Six of these carry the rotors of a 40 kg spraying drone, 240 a year. Measure from the inboard end. A clamp of 30.05 bore grips the first 35 mm; a socket of 30.2 bore takes the last 30 mm and is bonded. The floors of the two are 480 apart. A set screw's 3 mm tip enters from above at 20, and an M3 bolt crosses level at 460.

The rotor's axis is at 490 and lifts 130 N at full thrust, at every gust. Inside runs a loose twist of three leads, about 20 across. On four of the six a nozzle clamp grips the outside. The whole aircraft is built to a tight price, and the tube gets wet.

Clamp and socket fix the outside at 30 and the length at 480. Wall and material are left to choose.

At the clamp's mouth the moment is 130 N × 455 mm = 59 N m. A 2 mm wall in 6061-T6 sees 51 MPa there, and the rotor's end rises by 3.4 mm. A 1 mm wall would see 93 MPa, about what the alloy bears over endless gusts. The 26 bore leaves the leads free to lie loosely.

Carbon tube would save about 100 g an arm, but costs more than this price allows. Stock tube is sawn to length and drilled: 3.1 through the top wall only for the set screw, and 3.4 through both sides for the bolt. Each hole is 20 mm from its end, inside the clamp or the socket, where the tube is supported.

CAD program (CadQuery, mm):

```python
"""Arm tube. z runs outward from the inboard end, and x points up."""

import cadquery as cq

ROTOR_R = 700
CLEAR = {3: 3.4, 4: 4.5}
FOLD_R = 192
SLEEVE_SEAT_X = 18
CLOCK_X = 38
CLOCK_HOLE = 3.1
TUBE_D, TUBE_WALL = 30, 2
POD_SEAT_X = -10
POD_BOLT_X = -30


def make_tube(d, wall, length):
    return cq.Workplane("XY").circle(d / 2).circle(d / 2 - wall).extrude(length)


ARM_TUBE_X = FOLD_R + SLEEVE_SEAT_X
ARM_TUBE_L = ROTOR_R + POD_SEAT_X - ARM_TUBE_X

clock_hole = (
    cq.Workplane("YZ", origin=(0, 0, CLOCK_X - SLEEVE_SEAT_X))
    .circle(CLOCK_HOLE / 2)
    .extrude(TUBE_D)
)
bolt_hole = (
    cq.Workplane("XZ", origin=(0, 0, ARM_TUBE_L + POD_BOLT_X - POD_SEAT_X))
    .circle(CLEAR[3] / 2)
    .extrude(TUBE_D, both=True)
)

tube = make_tube(TUBE_D, TUBE_WALL, ARM_TUBE_L).cut(clock_hole).cut(bolt_hole)

result = tube
```
